Sealing ring for a DN 200 butterfly valve in heating water up to 100 °C, with rust in it. It must seal 20 bar from either side and recover each time the disc leaves. Datum: its clamped back face; "ahead" is towards the disc's front.
- Disc edge: stainless, a 96 mm radius sphere centred on the bore axis 26.06 mm behind the datum. The disc's front face is 7.9 mm ahead.
- Under 20 bar that edge shifts about 0.3 mm along the pipe.
- Gaskets clamp the ring on both sides between 199 and 209.7 mm diameter, in a 210 mm recess. It has to find its centre on the disc before clamping.
- Retainer in front: 191 mm bore at 2.9 mm ahead, narrowing to 187 mm from 4.9 to 9.9 mm ahead.
- 400 a year.

To follow a disc that shifts, the ring needs a springy lip, not a solid edge. Rust cuts rubber, so it is spun from 1 mm half-hard 316 sheet: a flat ring whose inner edge curls forward at 5 mm radius and ends in a small hook.

The shut disc stretches the lip by 0.10 mm. 20 bar from behind pushes its edge 0.3 mm ahead, into the lip; the land leans 18° to the bore axis, so this adds 0.3 x sin 18° = 0.09 mm. In hoop the whole is 0.19 / 91.3 x 193 GPa = 400 MPa; the sheet yields at 760, which leaves room for bending. 20 bar from the front takes the same 0.09 mm away, so there the seal depends on the water that presses on the lip.

Spinning alone does not hold a tenth of a millimetre, so the contact land is ground 0.3 mm deep, leaving 0.7 mm of wall. The land is crowned to 20 mm radius, so it bears in its middle and not on an edge. Hard chrome keeps stainless from galling on stainless.

The outside is 209.4 mm, which lets the ring float 0.3 mm in its recess and settle on the disc. Water from the front gets behind the lip and presses it inward.

The model, in FreeCAD:

```python
"""Seat. A flat ring whose inner edge curls forward and ends in a small hook; the shut disc stretches this lip. It is hard chromed against galling. Its axis is z, which runs backward; the clamped back face lies at z = 5."""

import math
import FreeCAD as App
import Part
from FreeCAD import Vector

AXIS_Y = 54
RETAINER_T = 25
RECESS_R = 105
FRONT_SHIM_T = 2
SQUEEZE = 0.06
SEAT_T, SEAT_R, LIP_R, HOOK_R, HOOK = 1, RECESS_R - 0.3, 5, 2.5, 2.2  # it centres itself on the disc before it is clamped
SEAT_STRETCH, LAND_DEPTH, CROWN_R = 0.1, 0.3, 20  # the lip is sized by grinding a land on it, crowned so that it bears in its middle
SEAT_BACK = RETAINER_T + FRONT_SHIM_T - SQUEEZE + SEAT_T
SPHERE_R = 96
LIP_CENTRE_R = math.sqrt((SPHERE_R + LIP_R - SEAT_STRETCH - LAND_DEPTH) ** 2 - (AXIS_Y - SEAT_BACK + LIP_R) ** 2)
LAND_WAY = math.atan2(SEAT_BACK - LIP_R - AXIS_Y, LIP_CENTRE_R)  # from the sphere's centre
CROWN_CENTRE = (
    LIP_CENTRE_R + math.cos(LAND_WAY) * (CROWN_R + LAND_DEPTH - LIP_R),
    math.sin(LAND_WAY) * (CROWN_R + LAND_DEPTH - LIP_R),
)
LAND = [
    Vector(
        CROWN_CENTRE[0] - CROWN_R * math.cos(LAND_WAY + math.radians(turn)),
        0,
        CROWN_CENTRE[1] - CROWN_R * math.sin(LAND_WAY + math.radians(turn)),
    )
    for turn in (12, 0, -12)
]

r = LIP_CENTRE_R - LIP_R
hook_in, hook_out = (r - HOOK_R + math.sqrt((HOOK_R + t) ** 2 - HOOK**2) for t in (0, SEAT_T))


def arc(start, end, centre, radius):
    middle = centre + ((start + end) * 0.5 - centre).normalize() * radius
    return Part.Arc(start, middle, end).toShape()


lip_centre = Vector(LIP_CENTRE_R, 0, 0)
hook_centre = Vector(r - HOOK_R, 0, 0)
lip_front = Vector(LIP_CENTRE_R, 0, LIP_R - SEAT_T)
lip_back = Vector(LIP_CENTRE_R, 0, LIP_R)
bend_in, bend_out = Vector(r, 0, 0), Vector(r + SEAT_T, 0, 0)
tip_in, tip_out = Vector(hook_in, 0, -HOOK), Vector(hook_out, 0, -HOOK)

profile = Part.Wire([
    Part.makePolygon([lip_front, Vector(SEAT_R, 0, LIP_R - SEAT_T), Vector(SEAT_R, 0, LIP_R), lip_back]),
    arc(lip_back, bend_in, lip_centre, LIP_R),
    arc(bend_in, tip_in, hook_centre, HOOK_R),
    Part.LineSegment(tip_in, tip_out).toShape(),
    arc(tip_out, bend_out, hook_centre, HOOK_R + SEAT_T),
    arc(bend_out, lip_front, lip_centre, LIP_R - SEAT_T),
])
seat = Part.Face(profile).revolve(Vector(0, 0, 0), Vector(0, 0, 1), 360)

profile = Part.Wire([
    Part.Arc(*LAND).toShape(),
    Part.makePolygon([LAND[2], Vector(0, 0, LAND[2].z), Vector(0, 0, LAND[0].z), LAND[0]]),
])
land = Part.Face(profile).revolve(Vector(0, 0, 0), Vector(0, 0, 1), 360)

result = seat.cut(land)
Part.show(result)
```
